A status light and an infrared range sensor share one small opening in a robot's chest, which this part closes. The opening is pill-shaped, 9.6 x 24.6 mm at its inner end and narrowing by 1 degree a side toward the skin, and its outer skin leans back 13 degrees at the top. A circuit board stands upright behind, its front 9.1 mm from the middle of the skin; the rim round the opening ends 1.2 mm before the board. The sensor, 6 mm wide, lies parallel to the skin with its front 0.8 mm below it. It carries 1 mm foam that must be squeezed to about 0.7 mm to keep its own light from straying back. 2,000 a year, for use indoors.

One pane has to pass white light and leave infrared unscattered. I choose polycarbonate with a grey dye that is clear to infrared, injection moulded, with the pane polished on both sides; a frosted pane would hide the lamp better but blind the sensor.

The sensor's place sets how far the pane stands out. A flush pane would be left 0.8 mm less 0.7 mm of squeezed foam, only 0.1 mm. So I make it 1.1 mm thick and let it stand 1.0 mm proud of the skin's middle, and about 1.5 mm at its top and bottom, where the skin curves away. The pane leans 13 degrees, parallel to the sensor within.

Behind it the part is a hollow pill, 9.4 x 24.4 mm at the board and tapered like the opening, which leaves 0.1 mm a side. Its walls are about 1.3 mm thick, and the inside stays wide enough for the 6 mm sensor. A flange 1.2 mm thick, 1.4 mm wider all round than the body, fills the gap between rim and board. The board traps it there, so the window needs no screws or glue of its own.

The part in FreeCAD (millimetres):

```python
"""Chest window. It stands on the chest board. Its pane is polished on both sides, and tinted with a grey dye that lets infrared through unscattered."""

import math
import FreeCAD as App
import Part
from FreeCAD import Vector

DRAFT = 1.0
PILL = (9, 24)
PILL_Y = -80.1
PILL_SLOPE = 13
LIGHT_Y = -70
PANE_T = 1.1  # front of the chest window


def tan(degrees):
    return math.tan(math.radians(degrees))


def rounded_rectangle(length, width, radius, z):
    x, y = length / 2 - radius, width / 2 - radius
    centres = (Vector(x, y, z), Vector(-x, y, z), Vector(-x, -y, z), Vector(x, -y, z))
    arcs = [Part.makeCircle(radius, c, Vector(0, 0, 1), 90 * i, 90 * (i + 1)) for i, c in enumerate(centres)]
    edges = []
    for i, arc in enumerate(arcs):
        following = arcs[(i + 1) % 4]
        edges += [arc, Part.makeLine(arc.Vertexes[-1].Point, following.Vertexes[0].Point)]
    return Part.Wire(edges)


def tapered(size, start, end, draft, radius):
    """A block along z: of that size at start, and larger by its draft toward end."""
    more = abs(end - start) * tan(draft)
    wires = []
    for z, grow in ((start, 0), (end, more)):
        length, width = (s + 2 * grow for s in size)
        wires.append(rounded_rectangle(length, width, radius + grow, z))
    return Part.makeLoft(wires, True, True)


PANE = App.Placement(Vector(0, 0, LIGHT_Y - PILL_Y), App.Rotation(Vector(1, 0, 0), -PILL_SLOPE))  # the window's outer face, 10.1 before the board's front, which is z = 0; y points up


def pill(grow, start, end, draft=-DRAFT):
    """The chest window's outline, larger by grow all round."""
    return tapered((PILL[0] + 2 * grow, PILL[1] + 2 * grow), start, end, draft, PILL[0] / 2 + grow - 0.01)


def behind_pane(shape, depth=0):
    """The part of a shape that lies at least depth behind the window's outer face."""
    space = Part.makeBox(60, 60, 40, Vector(-30, -30, -40 - depth))
    return shape.common(space.transformed(PANE.toMatrix()))


hollow = behind_pane(pill(-1.1, -1, 20), PANE_T)
window = behind_pane(pill(0.2, 0, 20))
window = window.fuse(pill(1.6, 0, 1.2)).removeSplitter()
window = window.cut(hollow)

result = window
Part.show(result)
```
